A welding robot stands on three lugs. Under each lies a plate that joins it to a steel pedestal or floor frame, which can be drilled to suit.

- Datum: the lug's M20 anchor bolt. "Outward" means away from the robot's middle.
- The bolt enters from above and reaches 21 mm below the lug's underside. It must find its thread in the plate.
- The lug ends in a 34 mm radius round the bolt, and its flanks spread inward at 45° to the radial line. Fixings to the pedestal must be reachable beside it.
- Worst pull on one bolt: 24 kN upward, when the robot runs into an end stop.
- Dry workshop floor with weld spatter.
- 4,500 a year.

The plate is a beam, pulled up in the middle and held down at both ends. I cut it from 70 × 25 mm bright flat bar, 170 mm long, so only the ends are sawn and the faces stay as supplied.

The M20 thread goes right through the centre. The bolt's 21 mm of reach stops 4 mm short of the pedestal. Two 17.5 mm holes for M16 screws lie 64 mm to each side and 12 mm outward. There they are 20 mm from the lug's edge, and a 24 mm screw head fits. On the bolt's own line they would be under 12 mm from it, and the head would foul.

Bending at the thread is 24,000 × 128 / 4 = 768,000 Nmm on a section 50 wide and 25 thick, or 147 MPa. S235 bears that. At 20 mm thick it would be 230 MPa, about its yield. The holes are drilled in a jig.

The model, in CadQuery:

```python
"""Bedplate. One lies under each lug of the foot, and is screwed to the pedestal or the floor."""

import cadquery as cq

MIDDLE = [(0, 0)]
BEDPLATE, BEDPLATE_THICK = (70, 170), 25
BEDPLATE_BORES = {"anchor thread": (MIDDLE, 20), "pedestal screws": ([(12, -64), (12, 64)], 17.5)}  # spots (x, y) and diameter, all through; the anchor thread is the usual M20, of pitch 2.5

result = cq.Workplane("XY").rect(*BEDPLATE).extrude(-BEDPLATE_THICK)

for spots, d in BEDPLATE_BORES.values():
    result = result.faces(">Z").workplane(origin=(0, 0, 0)).pushPoints(spots).hole(d)
```
